The neck of a robot's welding torch carries current, gas and wire from a clamp to the contact tip's holder. Its rear end is gripped for 26 mm in a 14 mm bore, and an 8.8 mm gas spigot enters it by 12 mm. A 3 mm pin stands in that bore, 3.5 mm from the neck's end and square to the plane in which the torch is angled. The tip holder has an M14 × 1 thread, 10 mm deep; its seat lies 126 mm ahead of the rear end and 16.3 mm to the side, tilted 22°. A 3 mm liner with 1.2 mm wire runs inside, and protective hoses slide on outside. The current is 350 A at 35% duty, and the neck must be replaceable from the front. 1,500 are needed a year for new robots.

Current and heat both ask for copper, and a bent tube gives one smooth way for wire and gas. The tube is 14 mm with a 2.5 mm wall: 90 mm² of copper. 350 A at 35% heats like 207 A, or 2.3 A/mm². The 9 mm bore fits the gas spigot and leaves room for gas round the liner.

The offset is made by 72 mm straight, a 22° bend of 70 mm radius and 30 mm straight. At five times the tube's diameter the bend stays round, so hoses slide over it and the wire feeds easily.

The first 27 mm are ground to 13.92 mm, to enter the clamp freely and be gripped evenly. A slot, 3.03 mm wide and open to the rear, slips over the pin; the neck can go in at one angle only and still pulls out forward. The front end stays at 14 mm for the thread.

The part in build123d (millimetres):

```python
"""Torch neck."""

import math
from typing import NamedTuple
from build123d import *
from build123d.topology import SkipClean

DOWEL_PLAY = 0.03


def level(z, way=1, x=0, y=0):
    """A plane that looks up (or down)."""
    return Plane((x, y, z), (1, 0, 0), (0, 0, way))


def flank(y, way, x=0, z=0):
    """A plane that looks along y; on it lie (x, z) if way is -1, and (x, -z) if it is 1."""
    return Plane((x, y, z), (1, 0, 0), (0, way, 0))


def polar(r, angle, about=(0, 0)):
    return about[0] + r * math.cos(math.radians(angle)), about[1] + r * math.sin(math.radians(angle))


def wrap(circles, grow=0.0):
    """The face inside a band laid anticlockwise round circles (u, v, radius)."""
    circles = [(u, v, r + grow) for u, v, r in circles]
    if len(circles) == 1:
        return Face(Wire.make_circle(circles[0][2], level(0, 1, *circles[0][:2])))
    pairs = list(zip(circles, circles[1:] + circles[:1]))
    leave = [math.degrees(math.atan2(b[1] - a[1], b[0] - a[0]) - math.acos((a[2] - b[2]) / math.dist(a[:2], b[:2])))
             for a, b in pairs]
    edges = []
    for k, (a, b) in enumerate(pairs):
        sweep = (leave[k] - leave[k - 1]) % 360
        edges.append(Edge.make_three_point_arc(*(polar(a[2], leave[k - 1] + sweep * t, a) for t in (0, 0.5, 1))))
        edges.append(Edge.make_line(polar(a[2], leave[k], a), polar(b[2], leave[k], b)))
    return Face(Wire(edges))


def disc(d, u=0, v=0):
    return wrap([(u, v, d / 2)])


def prism(face, at, high):
    return Solid.extrude(face, (0, 0, high)).moved(at.location)


class Pocket(NamedTuple):
    """A milled face or pocket inside a band round circles, its floor on the plane."""
    name: str
    at: Plane
    circles: list
    high: float

    def face(self):
        return wrap(self.circles)

    def solids(self):
        return [prism(self.face(), self.at, self.high)]


def machine(builder, features):
    """Takes the features, one by one, off the part that is being built."""
    part = builder.part
    with SkipClean():
        for feature in features:
            part = part.cut(*feature.solids())
    add(part, mode=Mode.REPLACE)


NECK_D, NECK_WALL, NECK_FIRST, NECK_BEND, NECK_R, NECK_LAST = 14, 2.5, 72, 22, 70, 30  # the neck's bend
NECK_SHANK = NECK_D - 0.08
SHANK_LONG = 27
NECK_KEY = 3
NECK_SLOT = Pocket("key slot", flank(4, 1), [(0, v, (NECK_KEY + DOWEL_PLAY) / 2) for v in (-4.5, 3)], 4)


def bent(d, wall, first, *bends):
    """A rod or tube that starts along z and bends toward x; each bend is (angle, radius, straight after it)."""
    at = Pos(0, 0, first)
    path = [Edge.make_line((0, 0, 0), at.position)]
    for angle, r, straight in bends:
        r = math.copysign(r, angle)
        half, end = (at * Pos(r, 0, 0) * Rot(0, angle * share, 0) * Pos(-r, 0, 0) for share in (0.5, 1))
        path += [Edge.make_three_point_arc(at.position, half.position, end.position),
                 Edge.make_line(end.position, (at := end * Pos(0, 0, straight)).position)]
    with BuildPart() as rod:
        with BuildSketch():
            Circle(d / 2)
            if wall:
                Circle(d / 2 - wall, mode=Mode.SUBTRACT)
        sweep(path=Wire(path))
    return rod.part


def neck_tube():
    return bent(NECK_D, NECK_WALL, NECK_FIRST, (NECK_BEND, NECK_R, NECK_LAST))


with BuildPart() as neck:
    add(neck_tube())
    extrude(disc(NECK_D + 1) - disc(NECK_SHANK), SHANK_LONG, mode=Mode.SUBTRACT)
    machine(neck, [NECK_SLOT])

result = neck.part
```
